- The fixed root of a robot finger: it carries the knuckle, the anchor of a curling link, and the actuator.
- Datum: knuckle axis, along X. Y points to the back of the hand, Z to the wrist.
- Palm socket: 15.3 × 21.1 mm, X ±7.65, Y -7.15 to 13.95, closed at Z 56. A 2.5 mm thread-forming screw enters from the palm side at Z 30, as far as Y -1.
- First finger bone: two walls with inner faces at X ±4.2. It turns from 0 to 85° on a 2 mm pin and sweeps 11.4 mm round the knuckle.
- Curling link: 1.5 thick, at X 2.2 to 3.7, on a fixed 2 mm pin at Y -4.2, Z 4.2.
- Actuator: 10 mm round, Z 14 to 54, with a 4 mm rod. It pushes 110 N and swings on a 2 mm pin, 14 mm long and centred on X 0, at Y 6, Z 51.5; its front moves up to 1.6 mm toward the back of the hand.
- 400 a year, the same for every finger.

A long pocket, a thin tongue and three cross holes in a piece this small would take many milling set-ups. Sintered PA12 gives them in one, with no mould to pay for at 400 a year.

The block is 15 × 20.8 mm and slides into its socket with 0.15 mm on each side. It begins 12 mm from the knuckle, just clear of the bone's sweep. From there a tongue 5.8 mm wide reaches between the bone's walls. It is set to one side, so the curling link fits beside it with 0.3 mm to spare.

The actuator's pocket is an oblong, wider at the front, because the barrel swings. Its side walls are 2.35 mm thick where they hold the pin, which reaches 1.85 mm into each: 110 N on 2 × 1.85 × 2 mm is 15 MPa, which the nylon bears.

Fixed pins are bonded in 2.1 mm holes. The knuckle's pin turns, so its hole is 2.25.

CAD program (build123d, mm):

```python
"""Finger base."""

import math
from build123d import *

def spot(axis, u, v, w):
    return Vector({"x": (w, u, v), "y": (u, w, v), "z": (u, v, w)}[axis])


def polar(radius, angle, about=(0, 0)):
    return about[0] + radius * math.cos(math.radians(angle)), about[1] + radius * math.sin(math.radians(angle))


def rounded(*corners):
    """An outline through corners (u, v) or (u, v, radius): for each corner, the start, middle and end of its arc."""
    out = []
    for before, here, after in zip(corners[-1:] + corners[:-1], corners, corners[1:] + corners[:1]):
        p, radius = Vector(*here[:2]), here[2] if len(here) > 2 else 0
        a, b = (Vector(*before[:2]) - p).normalized(), (Vector(*after[:2]) - p).normalized()
        half = math.acos(max(-1, min(1, a.dot(b)))) / 2
        run = radius / math.tan(half)
        out.append((p + a * run, p + (a + b).normalized() * (radius / math.sin(half) - radius), p + b * run) if radius else (p,))
    return out


def wrapped(*circles):
    """An outline stretched anticlockwise round circles (u, v, radius); a negative radius makes a hollow, 0 a corner."""
    normals, out = [], []
    for a, b in zip(circles, circles[1:] + circles[:1]):
        normals.append(math.degrees(math.atan2(b[1] - a[1], b[0] - a[0]) - math.acos((a[2] - b[2]) / math.dist(a[:2], b[:2]))))
    for (u, v, radius), start, end in zip(circles, normals[-1:] + normals[:-1], normals):
        sweep = (end - start) % 360 if radius > 0 else -((start - end) % 360)
        out.append(tuple(Vector(*polar(radius, start + sweep * t, (u, v))) for t in ((0, 0.5, 1) if radius else (0,))))
    return out


def oblong(u0, u1, v0, v1, radius=0):
    return rounded((u0, v0, radius), (u1, v0, radius), (u1, v1, radius), (u0, v1, radius))


def sketch(axis, w, outline):
    arcs, edges = [[spot(axis, p.X, p.Y, w) for p in arc] for arc in outline], []
    for arc, following in zip(arcs, arcs[1:] + arcs[:1]):
        if len(arc) == 3:
            edges.append(Edge.make_three_point_arc(*arc))
        if (arc[-1] - following[0]).length > 1e-6:
            edges.append(Edge.make_line(arc[-1], following[0]))
    return Face(Wire(edges))


def rod(axis, a, b, d, at=(0, 0)):
    return Solid.make_cylinder(d / 2, abs(b - a), Plane(spot(axis, *at, min(a, b)), z_dir=spot(axis, 0, 0, 1)))


def pad(axis, a, b, outline, mode=Mode.ADD):
    extrude(sketch(axis, a, outline), abs(b - a), spot(axis, 0, 0, b - a).normalized(), mode=mode)


def pocket(axis, a, b, outline):
    pad(axis, a, b, outline, Mode.SUBTRACT)


def bore(axis, a, b, d, spots=((0, 0),)):
    add([rod(axis, a, b, d, at) for at in spots], mode=Mode.SUBTRACT)


FINGER_SLIT = 4.2
PIN_SEAT = 2.1
PIN_HOLE = 2.25
PUSH_LINE = 6
COUPLER_ROOT = (-4.2, 4.2)
COUPLER_X = (2.2, 3.7)
BASE_HALF, BASE_Y, BASE_Z = 7.5, (-7, 13.8), (12, 56)
ACTUATOR, ACTUATOR_Z, PUSH_ROD = 10, (14, 54), 4
ACTUATOR_PIN = (PUSH_LINE, 51.5)  # the actuator swings on it, so its rod takes no side load
BASE_SCREW_Z = 30


def finger_tongue(beside):
    pad("x", -FINGER_SLIT + 0.3, beside - 0.3, wrapped((0, 0, 3.3), (3.3, BASE_Z[0] + 1, 0), (-7, BASE_Z[0] + 1, 0), (*COUPLER_ROOT, 2.8)))
    bore("x", -9, 9, PIN_HOLE)
    for low, high, d, swing in ((BASE_Z[0], ACTUATOR_Z[0], PUSH_ROD + 0.3, 1.8), (ACTUATOR_Z[0] - 0.5, 34, ACTUATOR, 1.6), (34, BASE_Z[1] + 5, ACTUATOR, 0.8)):
        pocket("z", low, high, wrapped((0, PUSH_LINE - 0.2, d / 2 + 0.15), (0, PUSH_LINE + swing, d / 2 + 0.15)))
    bore("x", -10, 10, PIN_SEAT, [ACTUATOR_PIN])


with BuildPart() as base:
    pad("z", *BASE_Z, oblong(-BASE_HALF, BASE_HALF, *BASE_Y, 3))
    finger_tongue(COUPLER_X[0])
    bore("x", -9, 9, PIN_SEAT, [COUPLER_ROOT])
    bore("y", BASE_Y[0], -0.5, 2, [(0, BASE_SCREW_Z)])

result = base.part
```
